- Presses on the rim of a silicon wafer, 300 mm across and 0.775 thick, to hold it on a robot's fork. A wafer that lies to one side must be able to roll into the middle.
- Datum: the flat seat on the spring-loaded pusher that carries the part.
- Axle: a fixed steel shoulder, 2.95 in diameter and 2.85 long, standing on the seat under a 4.5 mm head.
- Wafer: underside 1.2 and top 1.975 above the seat.
- When gripped, the axle's axis stands 4 mm from the rim; a sensor checks this position.
- Force on the rim: 6.1 N.
- Touch only the wafer's edge, and keep it from lifting.
- Clean room. 400 a year.

A straight roller would push the wafer inward but not hold it down. This one widens upward at 15°, so it leans over the rim and touches only the top edge. The 6.1 N push then also presses down with about 6.1 x tan 15° = 1.6 N.

It has its nominal 8 mm diameter at the height of the wafer's top face, which puts the axle where the sensor expects it. The body is 2.75 mm high and leaves 0.1 mm of end play on the shoulder. The 3 mm bore has 0.05 mm of clearance, so the roller turns freely without a bearing or grease.

Acetal is softer than silicon and slides well on a steel axle. At this size it is simply turned from rod, cone and bore together.

The model, in CadQuery:

```python
"""Grip roller. Lets a wafer that lies aside roll into the middle.

z = 0 is the fork's upper face, 0.3 below the seat on the pusher."""

import math
import cadquery as cq

WAFER_REST = 1.5
WAFER_THICK = 0.775
PAD_POST = 8
UNDERCUT = 15
ROLLER_Z = (0.35, 3.1)
ROLLER_BORE = 3


def undercut(z):
    """A corner of the roller, whose diameter is PAD_POST at the wafer's top edge."""
    return round(PAD_POST / 2 + (z - WAFER_REST - WAFER_THICK) * math.tan(math.radians(UNDERCUT)), 2), z


ROLLER = [(ROLLER_BORE / 2, ROLLER_Z[0]), undercut(ROLLER_Z[0]), undercut(ROLLER_Z[1] - 0.3), (undercut(ROLLER_Z[1] - 0.3)[0], ROLLER_Z[1]), (ROLLER_BORE / 2, ROLLER_Z[1])]

result = cq.Workplane("XZ").polyline(ROLLER).close().revolve(360, (0, 0, 0), (0, 1, 0))
```
